A rack shelf has a floor of 1 mm mild steel that is too limp to span between its side ledges alone. This part is the cross beam beneath it, used at three places. Take the floor's underside and the shelf's centreline as datum.

- The ledges' inner edges are 206.5 mm either side of the centreline. Notches in them, 17 mm wide, end at 212.5 mm; they must locate the beam.
- The beam is joined to the floor's underside. The unbroken strip of floor above it is 17 mm wide at the middle place, which is the most loaded, and 46 mm at the other two.
- Room below the underside: 11 mm, including sag.
- Worst load: 123 N, spread along the span.
- Dry indoor air.
- Quantity: 12,000 a year, one design for all three places.

With 123 N spread over 413 mm, the moment is 123 x 413 / 8 = 6,350 N mm. A flat strip would add little stiffness, so I fold a channel from 1 mm DC01, the same kind of sheet as the floor, which spot-welds to it readily.

The channel is 16 mm wide, leaving 0.5 mm on each side in the notches, and 9 mm high. Together with the middle place's 17 mm strip of floor it sees about 128 MPa at the leg tips and sags 1.5 mm, so it stays inside the 11 mm room. DC01 may yield from 140 MPa, so the legs should not be made lower.

At 424 mm long, it enters each notch by 5.5 mm with 0.5 mm end play. The blank is a plain laser-cut strip with two brake folds. Inside, 14 mm between the legs admits a welding electrode. The legs' end corners are rounded to 2 mm.

CAD program (FreeCAD, mm):

```python
"""Stiffener. The back, which is welded to the deck, lies at z = 0."""

import FreeCAD as App
import Part
from FreeCAD import Vector

CORNER_R = 2  # on corners that hands meet
DECK_T = 1  # sheet thickness
DECK_R = 1  # inside bend radius
RIB_L, RIB_W, RIB_H = 424, 16, 9


def bent_block(width, height, radius):
    block = Part.makeBox(RIB_L, width, height, Vector(-RIB_L / 2, -width / 2, -RIB_H))
    bends = [
        e for e in block.Edges
        if abs(e.Length - RIB_L) < 0.01 and e.CenterOfMass.z > -RIB_H / 2
    ]
    return block.makeFillet(radius, bends)


channel = bent_block(RIB_W - 2 * DECK_T, RIB_H - DECK_T, DECK_R)

stiffener = bent_block(RIB_W, RIB_H, DECK_R + DECK_T).cut(channel)
corners = [
    e for e in stiffener.Edges
    if e.CenterOfMass.z < -RIB_H + 0.01 and abs(e.CenterOfMass.x) > RIB_L / 2 - 0.01
]
stiffener = stiffener.makeFillet(CORNER_R, corners)

result = stiffener
Part.show(result)
```
